This is the load surface of a self-driving carrier for 300 kg. Crates may stand on four feet, so count on 75 kg on a spot 40 mm across. Origin at the deck's middle; x across, y rearward, mm.

- Steel tubes lie beneath: two beams 40 wide at x ±171, and cross tubes 30 wide at y −330, −165, 0, 165 and 330.
- An aluminium edge frame surrounds it. Its opening is 575 × 839, ends bowed, corners rounded, with a ledge 5 wide that lies 4 below the frame's top. The deck carries the frame, and nothing beneath holds it up. The tops must be flush.
- Six M8 screws with 13 mm heads sit inside the beams at x ±171, y −170, 145 and 365. They must be reached from above.
- Top modules need four M6 threads at (±100, ±80), closed below against dust.
- The whole carrier should stay light.
- 300 a year.

The tubes divide the deck into small fields, the largest 302 × 135 between tube faces, so thin plate will do. With 736 N in the middle of such a field, 4 mm steel gives 0.079 × 736 × 135²/(206,000 × 4³) = 0.08 mm. The weakest places are the two ends, where the plate reaches 74 past the last cross tube. Reckoned as a wide cantilever with the foot's load at its very edge, and without the frame's help, it bends 1.83 × 736 × 74²/(206,000 × 4³) = 0.56 mm. The stress at the tube is 6 × 0.51 × 736/4² = 141 N/mm², and S235 yields at 235. The plate weighs about 15 kg.

S235 welds to the tubes and stands up to crates being dragged across it. A laser cuts the outline and every hole in one set-up.

The plate is 0.3 smaller than the frame's opening all round. That gap and the ledge take an elastic adhesive, which suits steel beside aluminium because the two grow differently with heat. With the ledge only the plate's own 4 mm below the frame's top, flush tops would leave no room for adhesive on it. The frame's designer is therefore asked to lower the ledge by 0.5, to 4.5 below the top, which gives a bed of 0.5 under the 4 mm plate. Plate and frame are bonded face down on a flat table, which sets their tops flush.

Six 16 mm holes let the 13 mm screw heads and the key pass down into the beams. For the modules there are four 8.7 mm holes, into which blind M6 clinch nuts are pressed from below. They give a full thread in thin plate and keep dust out of the robot.

The model, in CadQuery:

```python
"""Deck."""

import math
import cadquery as cq

HALF_W, HALF_L, BOW_R, CORNER_R = 300, 432, 1250, 80
PLATE = 6
DECK_T = 4
DECK_IN = 12.5
DECK_PLAY = 0.3
ACCESS_D, MODULE_HOLE_D, MODULE_HOLES = 16, 8.7, [(x, y) for x in (-100, 100) for y in (-80, 80)]  # M6 for top modules
SIDE_X = 150
SIDE_OUT = SIDE_X + PLATE
POST = 30
POSTS_Y = (-170, 145, 365)
POST_X = SIDE_OUT + POST / 2
SIDES = (1, -1)


def sin(a):
    return math.sin(math.radians(a))


def cos(a):
    return math.cos(math.radians(a))


BOW_ANGLE = math.degrees(math.asin((HALF_W - CORNER_R) / (BOW_R - CORNER_R)))
CORNER_Y = HALF_L - BOW_R + (BOW_R - CORNER_R) * cos(BOW_ANGLE)


def plan(inset=0):
    """The body's outline from above, drawn in by inset."""
    r = CORNER_R - inset
    w, l = HALF_W - inset, HALF_L - inset
    x, y = HALF_W - CORNER_R + r * sin(BOW_ANGLE), CORNER_Y + r * cos(BOW_ANGLE)
    mid = (90 + BOW_ANGLE) / 2
    mx, my = HALF_W - CORNER_R + r * sin(mid), CORNER_Y + r * cos(mid)
    outline = cq.Workplane("XY").moveTo(w, -CORNER_Y)
    for s in SIDES:
        outline = (
            outline.lineTo(s * w, s * CORNER_Y)
            .threePointArc((s * mx, s * my), (s * x, s * y))
            .threePointArc((0, s * l), (-s * x, s * y))
            .threePointArc((-s * mx, s * my), (-s * w, s * CORNER_Y))
        )
    return outline.close()


POSTS = [(s * POST_X, y) for s in SIDES for y in POSTS_Y]

deck = plan(DECK_IN + DECK_PLAY).extrude(-DECK_T)
holes = (
    cq.Workplane("XY")
    .pushPoints(POSTS)
    .circle(ACCESS_D / 2)
    .pushPoints(MODULE_HOLES)
    .circle(MODULE_HOLE_D / 2)
    .extrude(DECK_T + 1, both=True)
)

result = deck.cut(holes)
```
